The backpack of a toy astronaut is a pair of pods, split level with their axes. This is the lower half, which also fixes the pack to the toy's back.

Datum: midway between the pods' axes, on the split; x across, y to the tail, z up.

- Upper half: pods at x = ±17.5, with radii of 14, 16.2 and 15 mm at y = -18, -2 and 11. Posts 4.7 mm across, piloted for 2.3 × 8 screws, end on the split at x = ±7, y = 0.
- Pod end caps: flanges 1 mm thick, 19.4 mm across at y = -24 and 23.8 mm at y = 20, to be held by the two halves.
- Pedestal on the torso: top at z = -17.8 in the middle, falling 1° to either side, 1.4 mm thick, 46 × 29 mm, with an opening 20.6 mm in x, and in y 16.2 mm at its ends and 17.3 mm in the middle. The torso's halves close round it from both sides along x.
- A hand presses down with 70 N; a child lifts the 0.4 kg toy by the pack.
- 100,000 a year; moulds without slides.

The torso closes from the sides, so the pack needs no springy snaps. Two rigid hooks hang through the pedestal's opening and are trapped when the halves meet. Each catch reaches 1.4 to 1.8 mm under the pedestal's edge, with up to 0.5 mm of play below it when the foot stands on the pedestal.

A catch is an undercut in an ABS moulding that draws along z. I put a window in the floor above each one, so the core passes through and forms the catch's upper face without a slide.

The foot, 42 × 25 mm, stands on the pedestal. It is flat and the pedestal falls to either side, so it bears first at x = 0, on the 2.3 mm of floor beyond each window, with its ends 0.4 mm clear. It spreads the 70 N only as the plastic gives, or as the pack tips by 1° and lies flat on one side. A cross rib ties both pods to the screw tubes, so the load on the pods reaches the middle. Walls are 1.2 mm, but 0.9 mm under the ring groove at y = 1 and 1 mm round the tail cap's groove. The cap's groove reaches a radius of 12 mm, so pods that taper to 12 mm at y = 22 would leave only 0.5 mm round it; these end at 12.7 mm, and their wall grows to 1.4 mm just before that groove. A ring groove 0.5 mm deep would leave 0.7 mm, so I made it half as deep. The upper half's designer is asked for the same outside, with radii of 12.7 mm at y = 22 and 15.85 mm at the bottom of the ring groove; otherwise the halves meet in a step of up to 0.7 mm.

The screws go in from below, through tubes at x = ±7, before the pack is mounted. Afterwards the torso hides them. Each tube passes the split by 1 mm and centres on the upper half's post. Half grooves at the pod ends take the caps' flanges, and the upper half closes them in.

CAD program (FreeCAD, mm):

```python
"""Backpack bottom."""

import math
import FreeCAD as App
import Part
from FreeCAD import Vector

WALL = 1.4
LEG_WALL = 1.3
PACK_WALL = 1.2
RIB_DRAFT = 0.6
CLEARANCE = 2.6
COUNTERBORE = 5.0
BOSS_D, TUBE_D, TUBE_FLOOR, BOSS_SPIGOT = 4.7, 7, 1.4, 1.0
ROOT = 0.5
POD_X, POD_GROOVE = 17.5, 1
POD = [(-26, 10.4), (-18, 14), (-2, 16.2), (11, 15), (22, 12.7)]  # along, radius; the last leaves 1 mm round the tail cap's groove
POD_NOSE, POD_TAIL = 8.7, 10.9  # radius
FOOT = (21, 12.5)
FOOT_Z = -17.6
PEDESTAL_Z = -17.8
HOOK = (10, 8)  # half width, place along the pack
PACK_SCREW_X = 7


def tan(degrees):
    return math.tan(math.radians(degrees))


def drafted(x, d, start, end, draft=RIB_DRAFT):
    """An upright boss or bore at x that is d across at its start and widens down to its end."""
    height = start - end
    return Part.makeCone(d / 2 + height * tan(draft), d / 2, height, Vector(x, 0, end))


def block(x0, x1, y0, y1, z0, z1):
    return Part.makeBox(x1 - x0, y1 - y0, z1 - z0, Vector(x0, y0, z0))


def oblong(u0, u1, v0, v1, z, radius=0):
    """A rectangular wire at height z, with rounded corners if there is a radius."""
    if not radius:
        return Part.makePolygon([Vector(u, v, z) for u, v in ((u0, v0), (u1, v0), (u1, v1), (u0, v1), (u0, v0))])
    r, k = radius, radius * (1 - math.sqrt(0.5))
    p = [Vector(u, v, z) for u, v in (
        (u0 + r, v0), (u1 - r, v0), (u1 - k, v0 + k),
        (u1, v0 + r), (u1, v1 - r), (u1 - k, v1 - k),
        (u1 - r, v1), (u0 + r, v1), (u0 + k, v1 - k),
        (u0, v1 - r), (u0, v0 + r), (u0 + k, v0 + k),
        (u0 + r, v0))]
    edges = []
    for i in (0, 3, 6, 9):
        edges.append(Part.LineSegment(p[i], p[i + 1]).toShape())
        edges.append(Part.Arc(p[i + 1], p[i + 2], p[i + 3]).toShape())
    return Part.Wire(edges)


def prism(u0, u1, v0, v1, start, end, draft=RIB_DRAFT, radius=0):
    """An oblong carried from height start to end; it widens by the draft on its way."""
    wider = abs(end - start) * tan(draft)
    return Part.makeLoft([
        oblong(u0, u1, v0, v1, start, radius),
        oblong(u0 - wider, u1 + wider, v0 - wider, v1 + wider, end, radius + wider if radius else 0),
    ], True, True)


def pod(inset=0):
    """One pod about y. With an inset it is the room, with a groove at each end for the clear cap's flange."""
    (nose, nose_r), (tail, tail_r) = POD[0], POD[-1]
    if inset:
        ends = [[(0, at - way), (r + 0.1, at - way), (r + 0.1, at + 1.3 * way), (r + 1.1, at + 1.4 * way),
                 (r + 1.1, at + 2.6 * way), (r - 0.4, at + 2.7 * way), (r - 0.4, at + 3.7 * way), (flare - inset, at + 4 * way)]
                for at, r, way, flare in ((nose, POD_NOSE, 1, nose_r + 1.9), (tail, POD_TAIL, -1, tail_r + 0.7))]
        side = [ends[0][-1], *((r - inset, along) for along, r in POD[1:-1]), ends[1][-1]]
        rest = [*ends[0][::-1], *ends[1]]
    else:
        side = [(r, along) for along, r in POD]
        rest = [(nose_r, nose), (nose_r - 0.6, nose - 0.4), (0, nose - 0.8), (0, tail + 0.8), (tail_r - 0.6, tail + 0.4), (tail_r, tail)]
    curve = Part.BSplineCurve()
    curve.interpolate([Vector(0, along, r) for r, along in side])
    lines = Part.makePolygon([Vector(0, along, r) for r, along in rest])
    face = Part.Face(Part.Wire([curve.toShape(), *lines.Edges]))
    if not inset:
        r = POD[2][1] + 0.2
        groove = Part.makePolygon([Vector(0, POD_GROOVE + a, r + b)
                                   for a, b in ((0, 0.55), (0.55, 0), (0, -0.55), (-0.55, 0), (0, 0.55))])
        face = face.cut(Part.Face(groove)).Faces[0]  # shallow, to leave 0.9 mm of wall
    solid = face.revolve(Vector(0, 0, 0), Vector(0, 1, 0), 360)
    if solid.Volume < 0:
        solid.reverse()
    return solid


def pods(inset=0):
    shape = pod(inset)
    return [shape.translated(Vector(x, 0, 0)) for x in (-POD_X, POD_X)]


def bridge(height, half_width, inset=0):
    wide, long = half_width - inset, FOOT[1] - inset
    floor = height + inset
    shape = prism(-wide, wide, -long, long, floor, 1 + inset, 1.5, 5.5 - inset)
    if inset:
        shape = shape.makeFillet(inset / 2, [e for e in shape.Edges if abs(e.CenterOfMass.z - floor) < 0.01])
    return shape


def pack_rib(start, end):
    # It ties the pods to the screw posts
    return prism(-POD_X - 7, POD_X + 7, -0.45, 0.45, start, end)


def is_root(edge):
    """Whether the rib or a post meets the wall, or the other, in this edge of the room."""
    box, centre = edge.BoundBox, edge.CenterOfMass
    if centre.z > -2.5 or box.YMin < -4 or box.YMax > 4:
        return False
    return abs(centre.x) < 12 or box.ZMax < -3  # not the upright corners at the rib's ends


wide, at = HOOK
ledge = PEDESTAL_Z - WALL - 0.3
screws = (-PACK_SCREW_X, PACK_SCREW_X)

left, right = pods(PACK_WALL)
room = left.multiFuse([right, bridge(FOOT_Z, FOOT[0], PACK_WALL)])
for x in screws:
    room = room.cut(drafted(x, TUBE_D, BOSS_SPIGOT, FOOT_Z + 0.5))
room = room.cut(pack_rib(-2, FOOT_Z))
room = room.makeFillet(ROOT, [e for e in room.Edges if is_root(e)])

left, right = pods()
body = left.multiFuse([right, bridge(FOOT_Z, FOOT[0])])
body = body.common(block(-40, 40, -40, 40, -30, 0))
# stock for the spigots, which stand above the parting
body = body.multiFuse([Part.makeCylinder(TUBE_D / 2 + 0.7, BOSS_SPIGOT + 1.5, Vector(x, 0, -1)) for x in screws])
body = body.cut(room)

# hooks under the pedestal's top
hook = prism(-wide + 0.1, wide - 0.1, at - LEG_WALL, at - 0.1, ledge - 1.3, FOOT_Z + 0.5, 1.3)
hook = hook.fuse(block(-wide + 2.2, wide - 2.2, at - 0.5, at + 2, ledge - 1.3, ledge)).removeSplitter()
window = block(-wide + 2, wide - 2, at - 0.2, at + 2.2, ledge, FOOT_Z + 3)
for turn in (0, 180):
    body = body.fuse(hook.rotated(Vector(0, 0, 0), Vector(0, 0, 1), turn))
for turn in (0, 180):
    body = body.cut(window.rotated(Vector(0, 0, 0), Vector(0, 0, 1), turn))

# the stepped bores in which the screws' heads lie
for x in screws:
    body = body.cut(Part.makeCone((BOSS_D + 0.15) / 2, (BOSS_D + 0.4) / 2, BOSS_SPIGOT + 1, Vector(x, 0, 0)))
    body = body.cut(drafted(x, COUNTERBORE, -TUBE_FLOOR, FOOT_Z - 0.5))
    body = body.cut(Part.makeCylinder(CLEARANCE / 2, TUBE_FLOOR + 1, Vector(x, 0, -TUBE_FLOOR - 0.5)))

result = body
Part.show(result)
```
